Two feet rest on the top of a layer of concrete pavers while a grab closes on it. Design the sole of such a foot.

- It is carried by a 30 mm square steel leg, whose axis is 12 mm inside the layer's edge.
- The load should stand well onto the stones, about 50 mm in from that edge.
- The jaw closes by up to 315 mm. On the last part of that way the sole slides inward onto the stones and over them, across joints and small steps.
- It carries up to 950 N and must not mark the stones.
- A spindle comes down inside the leg, with an 18 mm washer and a screw on its end. These are fitted and removed from below.
- Rain and wet sand must not collect in it.

The yearly quantity is 300.

Sliding over joints from any direction calls for a round sole with a turned-up rim. At 300 a year I have it spun from 3 mm DC01, a soft sheet that takes the rim well. Spinning needs a former but no press tool.

The flat is 114 mm across, so 950 N presses with about 0.1 MPa on average. The rim curves up through 60° on a 12 mm inside radius, to 140 mm overall. It rides over steps and stiffens the floor.

The leg stands 41 mm off the dish's centre, which puts that centre 53 mm inside the layer's edge. The flat then reaches 110 mm inside it, so the sole rests on the stones only over the last 110 mm of the jaw's closing. Under the leg is a 20 mm hole, through which the 18 mm washer and its screw pass. Four 10 mm holes drain the floor, and there is an 18 mm hole in the centre. The dish is welded to its leg and zinc-plated with it.

CAD program (FreeCAD, mm):

```python
"""Dish."""

import math
import FreeCAD as App
import Part
from FreeCAD import Vector

T3 = 3.04
STOP_WASHER = (6.4, 18, 1.6)
DISH_FLAT, DISH_R, DISH_RIM, DISH_OFF, DISH_BORE, DISH_HOLES = 114, 12, 60, 41, 18, 44
DISH_DRAINS = [(DISH_HOLES * math.cos(a), DISH_HOLES * math.sin(a), 10) for a in (math.radians(45 + 90 * k) for k in range(4))]
DISH_DRAINS.append((DISH_OFF, 0, STOP_WASHER[1] + 2))  # under the leg, for the stop washer and its screw


def dish_profile(r):
    """The rim's arc at radius r, from the floor up."""
    return [Vector(DISH_FLAT / 2 + r * math.sin(a), 0, T3 + DISH_R - r * math.cos(a)) for a in (math.radians(d) for d in (0, DISH_RIM / 2, DISH_RIM))]


inside, outside = dish_profile(DISH_R), dish_profile(DISH_R + T3)
floor = Part.makePolygon([inside[0], Vector(DISH_BORE / 2, 0, T3), Vector(DISH_BORE / 2, 0, 0), outside[0]])
profile = Part.Wire(floor.Edges + [
    Part.Arc(*outside).toShape(),
    Part.LineSegment(outside[2], inside[2]).toShape(),
    Part.Arc(*reversed(inside)).toShape(),
])
dish = Part.Face(profile).revolve(Vector(0, 0, 0), Vector(0, 0, 1), 360)
dish = dish.cut([Part.makeCylinder(d / 2, T3 + 2, Vector(x, y, -1)) for x, y, d in DISH_DRAINS])

result = dish
Part.show(result)
```
